This part joins everything that steers with a robot's front wheel. Origin on the steering axis, x rearward, y toward the pallet, wheel straight.
- Kingpin: 20 mm spigot from above, 36 mm collar, M12 screw from below.
- Wheel leg, welded below: x ±58, y 44 to 54. The wheel's top is 18 mm under this part.
- Two tiller cheeks, inner faces at y ±23.5, welded from x -198 to -152, and underneath from -114 to -90.
- Feeler arm on top: M8 screws from above, 72 and 156 mm out at 140° from x.
- Posts for spring (0, 125) and damper (50, -87): M8 from below.
- Cable clamp strap, 44 wide, below at x 264; clips at (±80, -40), M5.
- A fixed sensor above (0, -143) must start to see the edge at 33° of right turn.
- A 3 mm guard strip follows the left edge.
- Load: 1,500 N upward at the wheel. 250 a year.

Most of the neighbours meet at one level, so a single flat plate can locate them all. It is laser-cut from 10 mm S235, which welds well to the leg and cheeks. The kingpin hole is reamed to 20 mm, and the arm's two holes are tapped M8, since its screws come from above. The inner one, at (-55, 46), opens over the leg's front corner at (-58, 44), where weld would run into its thread. So both are tapped before the leg goes on, the leg's front end stays unwelded, and the welds along its inner and outer faces stop at x -40, 11 mm short of the hole. That leaves 98 mm of weld on each face. The screw there must end within the plate's 10 mm, or it strikes the leg.

The wheel stands under the kingpin but hangs on a leg 49 mm to the side. That bends the plate with 1,500 × 0.049 = 74 N m. Over the leg's welded length of 98 mm the section is 98 × 10² / 6 = 1,630 mm³, so the stress is 45 MPa.

The outline follows the jobs. A tongue 47 mm wide fits between the tiller cheeks. The right side spreads out under the spring post and arm. A tab at the rear carries the clamp strap. The left edge slopes outward toward the rear, so that it comes under the sensor at about 33° of turn, and its large radii let the guard strip be rolled to it.

The model, in FreeCAD:

```python
"""Steering plate."""

import math
import FreeCAD as App
import Part
from FreeCAD import Vector

CLEAR = {3: 3.4, 4: 4.5, 5: 5.5, 6: 6.6, 8: 9, 10: 11, 12: 13.5}  # clearance holes
FORK_T = 10
TONGUE_X, TONGUE_Y = -198, 23.5
CLAMP_AT = (248, 0, 178)
CLAMP = (32, 44, 20)
STRAP_X = CLAMP_AT[0] + CLAMP[0] / 2
RIM = [(-122, -63), (40, -110, 300), (196, -138, 50), (196, -72)]  # the plate's edge, where the strip lies
FORK_OUTLINE = [(TONGUE_X, -TONGUE_Y), (-146, -TONGUE_Y, 6), *RIM[:-1], (196, -26, 8), (STRAP_X + 10, -26, 6), (STRAP_X + 10, 26, 6), (196, 26, 8), (196, 104, 20),
                (40, 146, 40), (-92, 146, 20), (-134, 108, 20), (-134, 40, 14), (-146, TONGUE_Y, 6), (TONGUE_X, TONGUE_Y)]
KINGPIN_SPIGOT, FORK_CLIPS = 20, [(-80, -40), (80, -40)]
SPRING_POST_Y = 125
DAMPER_R = 100
DAMPER_ANGLE = 300
ARM_ANGLE = 140
ARM_BOLTS = (72, 156)


def polar(r, angle):
    return r * math.cos(math.radians(angle)), r * math.sin(math.radians(angle))


def outline(corners):
    """A face through corners (x, y) or (x, y, radius)."""
    points = [Vector(c[0], c[1], 0) for c in corners]
    edges = []
    start = end = points[0]  # the first corner is sharp
    for i in range(1, len(corners)):
        p = points[i]
        if len(corners[i]) > 2:
            r = corners[i][2]
            back = (points[i - 1] - p).normalize()
            ahead = (points[(i + 1) % len(points)] - p).normalize()
            half = back.getAngle(ahead) / 2
            inward = (back + ahead).normalize()
            setback = r / math.tan(half)
            a, b = p + back * setback, p + ahead * setback
            middle = p + inward * (r / math.sin(half) - r)
            edges.append(Part.LineSegment(end, a).toShape())
            edges.append(Part.Arc(a, middle, b).toShape())
            end = b
        else:
            edges.append(Part.LineSegment(end, p).toShape())
            end = p
    edges.append(Part.LineSegment(end, start).toShape())
    return Part.Face(Part.Wire(edges))


def holes(d, points, reach=13):
    """Holes square to the plate, reaching to both sides of z 0."""
    return [Part.makeCylinder(d / 2, 2 * reach, Vector(x, y, -reach)) for x, y in points]


plate = outline(FORK_OUTLINE).extrude(Vector(0, 0, FORK_T))
plate = plate.cut(holes(KINGPIN_SPIGOT, [(0, 0)]))
plate = plate.cut(holes(8, [polar(s, ARM_ANGLE) for s in ARM_BOLTS]))  # tapped M8 before the leg goes on, whose welds stop at x -40, clear of the inner one
plate = plate.cut(holes(CLEAR[5], FORK_CLIPS))
plate = plate.cut(holes(CLEAR[8], [(0, SPRING_POST_Y), polar(DAMPER_R, DAMPER_ANGLE)]))

result = plate
Part.show(result)
```
